- Insulating packing at each end of the outer half of a high-voltage coil, in oil.
- Datum: coil axis, z = 0 on the end turns.
- The turns below it fill the ring from 90.0 to 106.4 mm radius. An oil duct runs up inside that ring and must stay open.
- An end ring bears on its outer end, 25 mm from the turns, and presses the whole coil with up to 2.3 kN. Oil grooves in the ring leave about half of the face supported.
- At the top end, the 4 mm line lead comes from inside and must cross to the back at x = −22 mm. It needs 10 mm of solid insulation over the turns, and oil round it.
- 60 kV impulse between lead and turns; hot mineral oil.
- 9,000 a year, the same piece at both ends.

The collar carries the clamping force past the end turns and keeps them 25 mm from what lies beyond. I wind it from epoxy-dotted paper on a mandrel. Paper soaks up oil, bonds into a firm ring, and shrinks much as the coil's own paper does.

It has the section of the turns beneath, 90.0 to 106.4 mm radius, so the force goes straight down and the duct stays open. Even if it took all 2.3 kN on half of its 10,100 mm² face, the pressure would be only about 0.5 MPa.

One 8 mm hole at x = −22 lets the line lead through. Its centre is 14 mm up, which leaves 10 mm of paper between hole and turns, and 7 mm above. The 4 mm lead has 2 mm of oil round it when centred.

At the lower end the hole has no use, but it does no harm there, and one piece serves both ends.

The part in FreeCAD (millimetres):

```python
"""Coil collar."""

import FreeCAD as App
import Part
from FreeCAD import Vector

HV_LAYER_T, HV_INNER_LAYERS, HV_OUTER_LAYERS = 2.05, 4, 8  # wire and layer paper
COLLAR_H = 25
LEAD_WAY_D = 8
LEAD_WAY_Z = 14
STRIP_T = 4
LV_OUT = 66.5
CYLINDER_T = 3
DUCT = STRIP_T + 0.1
CYLINDER_R = LV_OUT + DUCT
HV_IN = CYLINDER_R + CYLINDER_T + DUCT
HV_DUCT_R = HV_IN + HV_INNER_LAYERS * HV_LAYER_T
HV_OUT = HV_DUCT_R + DUCT + HV_OUTER_LAYERS * HV_LAYER_T
TAIL_X = 22


def ring(outer_d, inner_d, height):
    outer = Part.makeCylinder(outer_d / 2, height)
    inner = Part.makeCylinder(inner_d / 2, height)
    return outer.cut(inner)


outer_r = HV_OUT
inner_r = HV_DUCT_R + DUCT
way_d = LEAD_WAY_D
way_z = LEAD_WAY_Z

part = ring(2 * outer_r, 2 * inner_r, COLLAR_H)
lead_way = Part.makeCylinder(way_d / 2, outer_r, Vector(-TAIL_X, 0, way_z), Vector(0, 1, 0))

result = part.cut(lead_way)
Part.show(result)
```
